A robot's spring balancer is a round iron housing, open at the rear. This part closes it. Levels are measured outward from the housing's mouth face.

1. The mouth is 270 mm across, with a 244 mm seat 6 mm deep and eight M6 threads on a 256 mm circle.
2. Inside, a 234 mm piston stops 10 mm short of the mouth. The 24 mm rod end on the axis, with its M24 nut, comes out to 17 mm beyond it.
3. In service the springs do not load this part. For fitting and removal, an M24 × 1.5 screw on the axis pushes the rod inward with 26 kN and reacts here. A plug with a 14 mm thread then takes its place.
4. Weld-shop dust must stay out.
5. 800 a year.

The rod end needs room beyond the mouth, and the jacking screw needs a long thread, so the cap is a shallow dome. Its inner face lies 19 mm out, 2 mm clear of the rod. The middle is 20 mm thick: 26,000 / (π × 24 × 20 × 0.5) gives about 34 MPa of shear in the thread.

Ductile iron suits the jacking load, which bends the dome. Sand casting gives the hollow directly; only the spigot and the flange's joint face are turned, and the holes are drilled and tapped in a jig. The spigot is 243.88 mm across and 4 mm long, so it bottoms on the flange and not in the 6 mm seat.

The flange is 12 mm thick and flat outside a 242 mm circle, which leaves the M6 heads a level seat. Each screw takes 26 / 8 = 3.3 kN while jacking. Paint protects the outside.

The part in CadQuery (millimetres):

```python
"""Balancer cap. The housing's mouth face lies at z = -207, and outward is toward -z."""

import cadquery as cq

WIDE_PLAY = 0.12
CLEAR = {6: 6.6}  # ISO 273, medium
SOCKET = (24, 1.5)

BALANCER_D = 270
BALANCER_REAR = -207
CAP_HEAD = BALANCER_REAR - 12  # level under the screw heads
CAP_DOME = (-246, -226)  # outer and inner face; tapped for the jacking screw, which pushes the rod inward for fitting and removal
SPIGOT_D = 244 - WIDE_PLAY
EDGE = 1  # chamfer on the square outside corners

# The turned outline (d, z)
BALANCER_CAP = [
    (0, CAP_DOME[0]),
    (160, CAP_DOME[0]),
    (BALANCER_D - 28, CAP_HEAD),
    (BALANCER_D - 2 * EDGE, CAP_HEAD),
    (BALANCER_D, CAP_HEAD + EDGE),
    (BALANCER_D, BALANCER_REAR - EDGE),
    (BALANCER_D - 2 * EDGE, BALANCER_REAR),
    (SPIGOT_D, BALANCER_REAR),
    (SPIGOT_D, -203 - EDGE),
    (SPIGOT_D - 2 * EDGE, -203),
    (224, -203),
    (150, CAP_DOME[1]),
    (0, CAP_DOME[1]),
]

piece = (
    cq.Workplane("XZ")
    .polyline([(d / 2, z) for d, z in BALANCER_CAP])
    .close()
    .revolve(360, (0, 0), (0, 1))
)

# rim screws
rim_screws = (
    cq.Workplane("XY", origin=(0, 0, CAP_HEAD))
    .polarArray(256 / 2, 22.5, 360, 8)
    .circle(CLEAR[6] / 2)
    .extrude(BALANCER_REAR - CAP_HEAD)
)

# jacking thread
jacking_thread = (
    cq.Workplane("XY", origin=(0, 0, CAP_DOME[0]))
    .circle(SOCKET[0] / 2)
    .extrude(CAP_DOME[1] - CAP_DOME[0])
)

result = piece.cut(rim_screws).cut(jacking_thread)
```
